A self-cleaning litter box needs the vessel that holds 5 L of litter and the cat, and tips backward to sift. Measured in mm from the middle of its turning axis (x along the axis, z out of the mouth, y to the rear), it hangs between two hubs with faces at x = ±176.3; on each face, rails that stand 6.3 toward the bowl, to x = ±170, form a channel 84.3 wide in y, open toward +z and closed at z = -38.15, and each hub takes a 12 mm locking screw on the axis. It turns in a well of radius 211. A baffle inside the rear wall brings three tabs, 16 x 2.2, at x = 0 and ±48, z = 72.8, and takes screws along y: 3.9 at (±140, -38) and 2.9 at (±62, 66). A soft liner, held by a welded frame, covers the floor and needs air beneath it. Loads are 150 N on the floor and 100 N on the front lip, which puts 18 N m on one hub. It is washed often; 30,000 a year.

A seam would collect urine, so the bowl is one injection moulding in PC-ABS, 3.5 thick. The core must leave through the mouth. The walls therefore run straight, drafted 1.5 degrees, from the round half up to a mouth 78 above the axis. The round half has a radius of 187.5 and is centred 17 below the axis, so its bottom reaches 204.5 and clears the well by 6.5.

Side slides form a key on each flank, 84 x 76, with a 2.1 rim, a cross of ribs and a 17 mm boss for the locking screw. The 18 N m presses on the key's two 76 mm sides, at opposite ends, with about 300 N (18 / 0.06), and the cross ties them together.

Slots and holes in the rear wall take the baffle. The upper screws are sunk by 1.5, and the lower ones sit in niches. Nineteen 5 mm holes let air under the liner. A line 0.2 deep inside the front wall marks the full bed.

The model, in build123d:

```python
"""Bowl."""

import functools
import itertools
import math
from build123d import *

def sin(angle):
    return math.sin(math.radians(angle))


def cos(angle):
    return math.cos(math.radians(angle))


def tan(angle):
    return math.tan(math.radians(angle))


def polar(radius, angle, centre=(0, 0)):
    return (centre[0] + radius * cos(angle), centre[1] + radius * sin(angle))


SHELL = 3.5  # wall of the bowl and the base shells
WALL = 2.5  # wall round the screw niches
RIB = 1.6
COVE = WALL / 2
DRAFT = 1
RIB_DRAFT = 0.6
CORE_DRAFT = 0.55
BIG_CLEAR = 4.5
SMALL_CLEAR = 3.4
SIDES = (1, -1)
MOUTH_TILT = 50
MOUTH_Z = 78  # from the axis to the mouth's plane
LIP_R, BAND = 190, 66  # half length of the mouth, half width of its straight ends
BOWL_ARCS = ((45, 18), (122, 78))  # radius and end angle of the mouth's corner arcs; a third runs on to the axis
BOWL_DRAFT, LIP_EDGE = 1.5, 1.5
BOWL_DROP = 17  # the round half is centred this far behind the axis, so that its back runs 6.5 from the well at home
BOWL_RIB_X, BOWL_RIB_R, BOWL_RIB_HIGH = 129, 4, 0.9
KEY = (84, 76)
KEY_CORNER = 8
KEY_WALL = 2.1
WINDOW_D = 12
WINDOW_BOSS = 17
FILL_DEPTH, FILL_MARK = 102, (40, 1.2, 0.2)  # 5 l; the bed holds 5.8 l to the lip, the room behind the baffle and the sifting grate hinged to it 5.5 l
VENT_D, VENT_PITCH, VENT_Y = 5, 11, -75  # air holes under the liner
BAFFLE_TOP = 74.5  # at the rear wall
TAB_X, TAB_W, TAB_T = (-48, 0, 48), 16, 2.2
BAFFLE_SCREW = (140, 124, -38)  # where its two bosses meet the bowl
LIP_SCREW, LIP_SEAT_D, LIP_SEAT_DEEP = (62, 66), 6.5, 1.5  # x, z of two sunk screws that tie the rear wall to the baffle's top edge
POD_X = 177
HUB_Z = -0.7


def peg(at, d, z0, z1, draft=RIB_DRAFT):
    """A round boss or cored hole, d across at z0, that narrows toward z1 (or widens, with a negative draft)."""
    plane, high = Plane((*at, z0), z_dir=(0, 0, z1 - z0)), abs(z1 - z0)
    return Solid.make_cone(d / 2, d / 2 - high * tan(draft), high, plane) if draft else Solid.make_cylinder(d / 2, high, plane)


def outline(size, corner=0):
    """A rectangle with rounded corners; a corner of half its height makes it oblong."""
    with BuildSketch() as shape:
        if not corner:
            Rectangle(*size)
        elif corner > size[1] / 2 - 0.01:
            SlotOverall(*size)
        else:
            RectangleRounded(*size, corner)
    return shape.wire()


def grown(size, by):
    return (size[0] + 2 * by, size[1] + 2 * by)


def slab(at, size, z0, z1, draft=RIB_DRAFT, corner=0, turn=0):
    """A rib, pad or pocket of that size at z0, that narrows toward z1 (or widens, with a negative draft)."""
    lean = abs(z1 - z0) * tan(draft)
    ends = ((z0, outline(size, corner)), (z1, outline(grown(size, -lean), corner and corner - lean)))
    return Solid.make_loft([Location((*at, z), (0, 0, turn)) * wire for z, wire in ends], ruled=True)


def block(x, y, z):
    """A plain box between the given pairs of coordinates."""
    return Solid.make_box(*(abs(b - a) for a, b in (x, y, z)), Plane((min(x), min(y), min(z))))


def lying(shape, z):
    """The edges that lie flat at that height."""
    return shape.edges().filter_by(lambda edge: all(abs((edge @ t).Z - z) < 1e-4 for t in (0, 0.3, 0.7)))


def eased(solid, z, radius):
    """A pad or pocket with its edges at that height rounded."""
    return solid.fillet(radius, lying(solid, z)) if radius else solid


def chain(radius, band, arcs):
    """Tangent arcs that start level at (band, radius) and turn down toward +x: centre, radius, start and end angle of each."""
    point, angle, out = (band, radius), 0, []
    for r, end in arcs:
        r = r or point[1] / cos(angle)
        centre = (point[0] - r * sin(angle), point[1] - r * cos(angle))
        out.append((centre, r, angle, end))
        point, angle = (centre[0] + r * sin(end), centre[1] + r * cos(end)), end
    return out


def on_arc(arc, angle, inset=0):
    return polar(arc[1] - inset, 90 - angle, arc[0])


def arc_edges(arcs, inset, sx=1, sy=1):
    return [Edge.make_three_point_arc(*((sx * x, sy * y) for x, y in (on_arc(arc, a, inset) for a in (arc[2], (arc[2] + arc[3]) / 2, arc[3])))) for arc in arcs]


def half_edges(arcs, inset, sy):
    """A chain, its mirror image across x = 0, and the straight between them."""
    x, y = on_arc(arcs[0], 0, inset)
    return [*([Edge.make_line((-x, sy * y), (x, sy * y))] if x > 1e-6 else []), *arc_edges(arcs, inset, 1, sy), *arc_edges(arcs, inset, -1, sy)]


def swept(arcs, profile):
    """The solid that a side profile, a wire of (inset, height) points, encloses as it runs round a chain and its mirror images."""
    band, faces = arcs[0][0][0], []

    def section(arc, angle, sx, sy):
        (x, y), inward = on_arc(arc, angle), Vector(-sx * sin(angle), -sy * cos(angle))
        return (Plane((sx * x, sy * y, 0), x_dir=inward, z_dir=inward.cross(Vector(0, 0, 1))) * profile).edges()

    for sx, sy, arc in itertools.product(SIDES, SIDES, arcs):
        first = arc[2] if arc[2] or band else -arc[3]  # an arc that is centred on an axis spans two quarters
        last = arc[3] if arc[3] < 90 else 180 - arc[2]
        if (first >= 0 or sx > 0) and (last <= 90 or sy > 0):
            faces += [Face.revolve(edge, last - first, Axis((sx * arc[0][0], sy * arc[0][1], 0), (0, 0, -sx * sy))) for edge in section(arc, first, sx, sy)]
    if band:
        faces += [Face.extrude(edge, (2 * band, 0, 0)) for sy in SIDES for edge in section(arcs[0], 0, -1, sy)]
    ends = [Face(Wire([*half_edges(arcs, p.X, 1), *half_edges(arcs, p.X, -1)])).moved(Pos(0, 0, p.Y)) for p in (profile @ 0, profile @ 1)]
    return Solid(Shell(faces + ends))


def over_x(arcs, x, inset=0):
    """The point of such a chain at x, and its angle there."""
    arc = next((a for a in arcs if x <= on_arc(a, a[3], inset)[0]), arcs[-1])
    angle = math.degrees(math.asin(max(x - arc[0][0], 0) / (arc[1] - inset)))
    return (x, on_arc(arc, angle, inset)[1]), angle


MOUTH = chain(LIP_R, BAND, (*BOWL_ARCS, (None, 90)))
EQUATOR = (MOUTH_Z + BOWL_DROP) * tan(BOWL_DRAFT)  # the drafted walls stand in by this where the round half begins
BOWL_R = LIP_R - EQUATOR
BOWL_SIDE = on_arc(MOUTH[-1], 90, MOUTH_Z * tan(BOWL_DRAFT))[0]  # on the axis
KEY_TOP = POD_X + HUB_Z
BOWL_MIDDLE = Pos(0, 0, -BOWL_DROP)
TAB_Z = BAFFLE_TOP - 0.6 - TAB_T / 2
LIP_WALL = LIP_R - SHELL - (MOUTH_Z - LIP_SCREW[1]) * tan(BOWL_DRAFT)  # the rear wall's inner face, at the lip screws
LIP_SEAT = LIP_WALL + SHELL - LIP_SEAT_DEEP
LIP_SCREWS = [(s * LIP_SCREW[0], LIP_SCREW[1]) for s in SIDES]
ALONG_Y = Plane((0, 0, 0), x_dir=(-1, 0, 0), z_dir=(0, 1, 0))  # for features that run along +y; its y is the piece's z


def bowl_side(side):
    return Plane((0, 0, 0), x_dir=(0, side, 0), z_dir=(side, 0, 0))


@functools.cache
def drum(inset):
    """The round half of the bowl, that far inside its skin."""
    side = on_arc(MOUTH[-1], 90, EQUATOR + inset)[0]
    return BOWL_MIDDLE * Solid.revolve(Face(Wire([*half_edges(MOUTH, EQUATOR + inset, -1), Edge.make_line((-side, 0), (side, 0))])), 180, Axis.X)


@functools.cache
def bowl_body(inset=0):
    """The bowl as a solid, that far inside its skin; a room runs 1 past the mouth."""
    top = MOUTH_Z + bool(inset)
    flare = Wire([Edge.make_line((EQUATOR + inset, -BOWL_DROP), (inset - (top - MOUTH_Z) * tan(BOWL_DRAFT), top))])
    return drum(inset).fuse(swept(MOUTH, flare))


def bowl_rib(side):
    """A bead that runs from the front lip under the bowl, and fades out below the rear lip."""
    (x, y), angle = over_x(MOUTH, BOWL_RIB_X)
    low, high, sunk = ((side * (x - i * sin(angle)), i * cos(angle) - y) for i in (BOWL_RIB_R - BOWL_RIB_HIGH + more for more in (EQUATOR, 0, BOWL_RIB_HIGH + 0.3)))
    ring = lambda at, z: Pos(*at, z) * Rot(0, 0, -90 * side) * Wire.make_circle(BOWL_RIB_R)
    front, rear = (Solid.make_loft([ring(low, -BOWL_DROP), ring(top, z)], ruled=True) for top, z in ((high, MOUTH_Z), (sunk, MOUTH_Z - 3)))
    return [front, rear.mirror(Plane.XZ), BOWL_MIDDLE * Solid.revolve(Face(ring(low, 0)), 180, Axis.X)]


def screw_niche(side, wall=0):
    """The dent in the bowl's rear corner that takes a baffle screw's head."""
    x, y, z = BAFFLE_SCREW
    return slab((side * x, y + WALL + 20), grown((11, 40), wall), z + 6 + wall, -115, -RIB_DRAFT, corner=2 + wall)


def rear_holes():
    """Slots for the baffle's tabs and holes for its screws."""
    x, y, z = BAFFLE_SCREW
    return [*(block((t - TAB_W / 2 - 0.3, t + TAB_W / 2 + 0.3), (LIP_R - 8, LIP_R + 5), (TAB_Z - TAB_T / 2 - 0.1, TAB_Z + TAB_T / 2 + 0.1)) for t in TAB_X),
            *(ALONG_Y * peg((s * x, z), BIG_CLEAR, y - 2, y + 6, 0) for s in SIDES),
            *(ALONG_Y * peg(at, SMALL_CLEAR, LIP_WALL - 2, LIP_R, 0).fuse(peg(at, LIP_SEAT_D, LIP_SEAT, LIP_R + 5, -DRAFT)) for at in LIP_SCREWS)]


def window_hole(side):
    return bowl_side(side) * peg((0, 0), WINDOW_D + 0.3, BOWL_SIDE - SHELL - 1, KEY_TOP + 0.5, -CORE_DRAFT)


def bowl_key():
    """A rim with a cross of ribs and a boss for the locking screw, which is clear and also serves as a light beam's window, standing on the bowl's side."""
    root = BOWL_SIDE - 9
    rim = eased(slab((0, 0), KEY, KEY_TOP, root, -RIB_DRAFT, KEY_CORNER), KEY_TOP, COVE) - slab((0, 0), grown(KEY, -KEY_WALL), KEY_TOP, root, RIB_DRAFT, KEY_CORNER - KEY_WALL)
    cross = [slab((0, 0), size, KEY_TOP - 0.3, root, -RIB_DRAFT) for size in ((KEY[0] - KEY_WALL, RIB), (RIB, KEY[1] - KEY_WALL))]
    return rim.fuse(*cross, peg((0, 0), WINDOW_BOSS, KEY_TOP, root, -RIB_DRAFT))


def fill_mark():
    """A fine line inside the front wall, at the level of the full bed."""
    long, high, deep = FILL_MARK
    z = ((BOWL_R - SHELL) * sin(MOUTH_TILT) - FILL_DEPTH) / cos(MOUTH_TILT)
    wall = LIP_R - SHELL - (MOUTH_Z - z) * tan(BOWL_DRAFT)
    return block((-long / 2, long / 2), (-wall - deep, 1 - wall), (z - high / 2, z + high / 2))


with BuildPart() as bowl:
    add(bowl_body())
    fillet(bowl.faces().filter_by(Plane.XY).sort_by(Axis.Z)[-1].edges(), LIP_EDGE)
    for side in SIDES:
        add(bowl_rib(side))
        add(bowl_side(side) * bowl_key())
    add(bowl_body(SHELL).cut(*(screw_niche(s, WALL) for s in SIDES)), mode=Mode.SUBTRACT)
    add([screw_niche(s) for s in SIDES], mode=Mode.SUBTRACT)
    add([*map(window_hole, SIDES), *rear_holes(), fill_mark()], mode=Mode.SUBTRACT)
    with BuildSketch(Plane.XY.offset(-BOWL_R - BOWL_DROP)):
        with Locations(*[(VENT_PITCH * (i + j / 2), VENT_Y + VENT_PITCH * j * cos(30)) for i in range(-2, 3) for j in range(-2, 3) if abs(i + j) < 3]):
            Circle(VENT_D / 2)
    extrude(amount=40, mode=Mode.SUBTRACT)

result = bowl.part
```
